- Control panel across the top front of a laboratory refrigerator, over the door. Staff read the temperature and a red alarm lamp on it at a glance.
- Datum: middle of the cabinet face's top edge; x forward, y to the right. The cabinet is 762 mm wide.
- Lugs inside both ends have pilot holes for 4.2 mm screws at x = 28, 68 and 159 mm down.
- Controller: cut-out 71 x 29 mm, 60 mm deep. A recess 19 mm deep lies behind y = 258 to 340, 82 to 166 mm down.
- Key switch: 19 mm with 16 mm flats. Lamp: 10 mm. Door switch: 26 x 16 mm, facing down at x = 29, y = -15.
- The upper hinge bracket's top is 226 mm down. Its pin's washer, 18 mm across, stands higher, at x = 37, y = 355.
- A 3 mm foam strip on the cabinet's top edge must be pressed, to keep wiping water out.
- Left end: opening for a remote alarm socket, 10 x 40 mm. Until one is fitted, a blanking plate 18 mm wide and 0.91 mm thick, centred on x = 28, closes it from outside under that end's two screws.
- Mains inside: earth it. 2,000 a year.

Everything here mounts in sheet, so the header is a shallow pan, open to the cabinet.

- **Steel DC01, 0.91 mm, laser cut, folded and powder coated white**, with the earth point masked. Laser cutting makes all the cut-outs without press tools.
- **50 mm deep.** The 60 mm controller reaches 10 mm past the cabinet's face, into the recess, so the panel need not stand out further.
- **225 mm high**, which leaves 1 mm above the hinge bracket. A notch 20 mm wide, open to the rear, lets the header slide on past the pin's washer.
- **Controls at the right**: the controller at y = 298, in front of its recess, with the lamp beside it at 347 and the key switch at 198.
- **Flats in the key switch's hole** stop the barrel from turning with the key.
- **Lip at the rear of the top**, folded down 15 mm. It stands 2.2 mm from the cabinet and so squeezes the 3 mm strip.
- **Four screws through the ends** keep the front free of heads.
- **No holes beside the blanking plate**: it covers the left end from x = 19 to 37 mm, so the socket's opening and both screw holes lie under it. A hole beside it would let wiping water in.
- Cut edges are broken 0.2 mm by hand.

CAD program (build123d, mm):

```python
"""Header. The origin is on the floor under the middle of the cabinet's face, 2057 mm below the brief's datum; z points up."""

import math
from build123d import *

HALF = 381
HEIGHT = 2057
TRIM = 0.91
FRONT = 50
HEADER_LOW = 1832
CONTROL_Z, CONTROL_Y, SWITCH_Y, ALARM_Y, DOOR_SWITCH = 1913, 298, 198, 347, (29, -15)
CUT_OUT = (71, 29)
SEAL, SEAL_GAP = (3, 12), 2.2  # foam strip behind the header's top edge, free and squeezed
LUG_X, LUG_Z, LUG_PITCH = 28, 1943.5, 91
HINGE_X = 37
HINGE_Y = 355
LOCK_D = 19
LOCK_FLATS = 16
CLEAR = 4.8
X, Y, Z, SIDES = Vector(1, 0, 0), Vector(0, 1, 0), Vector(0, 0, 1), (-1, 1)
CUT = Mode.SUBTRACT


def facing(way, points):
    """Places whose z points that way."""
    return [Plane(p, x_dir=X if way.Z else Z.cross(way), z_dir=way).location for p in points]


HEADER_SCREWS = [place for s, out in ((-1, HALF + TRIM), (1, HALF)) for place in facing(s * Y, [(LUG_X, s * out, LUG_Z + z * LUG_PITCH / 2) for z in SIDES])]
CONTROLLER, KEY_SWITCH, ALARM = facing(X, [(FRONT, y, CONTROL_Z) for y in (CONTROL_Y, SWITCH_Y, ALARM_Y)])
HEADER_EARTH = facing(Y, [(LUG_X, HALF, HEIGHT - 30)])[0]


def block(x0, x1, y0, y1, z0, z1, mode=Mode.ADD):
    with Locations(((x0 + x1) / 2, (y0 + y1) / 2, (z0 + z1) / 2)):
        Box(abs(x1 - x0), abs(y1 - y0), abs(z1 - z0), mode=mode)


def pierce(places, d, reach=6):
    with Locations(*places):
        Cylinder(d / 2, 2 * reach, mode=CUT)


def prism(plane, points, start, end, mode=Mode.ADD):
    with BuildSketch(plane.offset(start)) as section:
        Polygon(*points, align=None)
    extrude(section.sketch, end - start, dir=plane.z_dir, mode=mode)


def rounded(points, radii):
    here = points[0]
    for before, corner, after, radius in zip(points, points[1:], points[2:], radii):
        back, on = (before - corner).normalized(), (after - corner).normalized()
        reach = radius / math.tan(math.radians(back.get_angle(on) / 2))
        Line(here, corner + back * reach)
        here = corner + on * reach
        TangentArc(corner + back * reach, here, tangent=-back)
    Line(here, points[-1])


def fold(plane, points, t, start, end):
    """Sheet t thick on the left of a bent line, from start to end along the plane's normal. Inner radius: t, 1 at least, 1.25 t in plate."""
    line, r = [Vector(p) for p in points], max(t, 1) if t < 3 else 1.25 * t
    left = [Z.cross(b - a).normalized() for a, b in zip(line, line[1:])]
    mitre = [left[0], *((m + n) / (1 + m.dot(n)) for m, n in zip(left, left[1:])), left[-1]]
    inward = [m.cross(n).Z > 0 for m, n in zip(left, left[1:])]
    other = [p + m * t for p, m in zip(line, mitre)]
    with BuildSketch(plane.offset(start)) as section:
        with BuildLine():
            rounded(line, [r + t * k for k in inward])
            rounded(other, [r + t * (not k) for k in inward])
            Line(line[0], other[0])
            Line(line[-1], other[-1])
        make_face()
    extrude(section.sketch, end - start, dir=plane.z_dir)


def tray(plane, u0, u1, v0, v1, t, left=0, right=0, low=0, high=0):
    """A sheet on the plane with flanges of these depths along its normal; the corners are relieved and lap shut."""
    relief = max(t, 1) + t + 0.5
    across, along = Plane(plane.origin, plane.x_dir, -plane.y_dir), Plane(plane.origin, plane.y_dir, plane.x_dir)
    a0, a1, b0, b1 = u0 + relief * bool(left), u1 - relief * bool(right), v0 + relief * bool(low), v1 - relief * bool(high)
    fold(across, [(u0, left)] * bool(left) + [(u0, 0), (u1, 0)] + [(u1, right)] * bool(right), t, -b1, -b0)
    fold(along, [(v0, low)] * bool(low) + [(v0, 0), (v1, 0)] + [(v1, high)] * bool(high), t, a0, a1)
    e0, e1 = u0 + (t + 0.4) * bool(left), u1 - (t + 0.4) * bool(right)
    for depth, p, q, r, s in ((left, u0, u0 + t, v0, v1), (right, u1 - t, u1, v0, v1), (low, e0, e1, v0, v0 + t), (high, e0, e1, v1 - t, v1)):
        if depth:
            prism(plane, [(p, r), (q, r), (q, s), (p, s)], relief, depth)


def flatted(place, d, flats, depth=6):
    """A round hole with two flats, which keeps a barrel from turning."""
    with BuildSketch(place) as hole:
        Circle(d / 2 + 0.1)
        Rectangle(flats + 0.2, 2 * d, mode=Mode.INTERSECT)
    extrude(hole.sketch, depth, both=True, mode=CUT)


with BuildPart() as header:
    tray(Plane((FRONT, 0, 0), -Y, -X), -HALF, HALF, HEADER_LOW, HEIGHT, TRIM, FRONT, FRONT, FRONT, FRONT - SEAL_GAP - 2.5)
    fold(Plane.XZ, [(10, HEIGHT), (SEAL_GAP, HEIGHT), (SEAL_GAP, HEIGHT - SEAL[1] - 3)], TRIM, TRIM + 0.4 - HALF, HALF - TRIM - 0.4)  # presses on the seal
    with Locations(CONTROLLER):
        Box(*CUT_OUT, 4, mode=CUT)
    flatted(KEY_SWITCH, LOCK_D, LOCK_FLATS)
    pierce([ALARM], 10.2)
    pierce([HEADER_EARTH], 4.5)
    pierce(HEADER_SCREWS, CLEAR)
    with Locations((LUG_X, -HALF, LUG_Z)):  # for a remote alarm socket
        Box(10, 4, 40, mode=CUT)
    with Locations((*DOOR_SWITCH, HEADER_LOW)):
        Box(26, 16, 4, mode=CUT)
    block(0, HINGE_X + 9.5, HINGE_Y - 10, HINGE_Y + 10, HEADER_LOW, HEADER_LOW + TRIM, CUT)  # clears the top pin

result = header.part
```
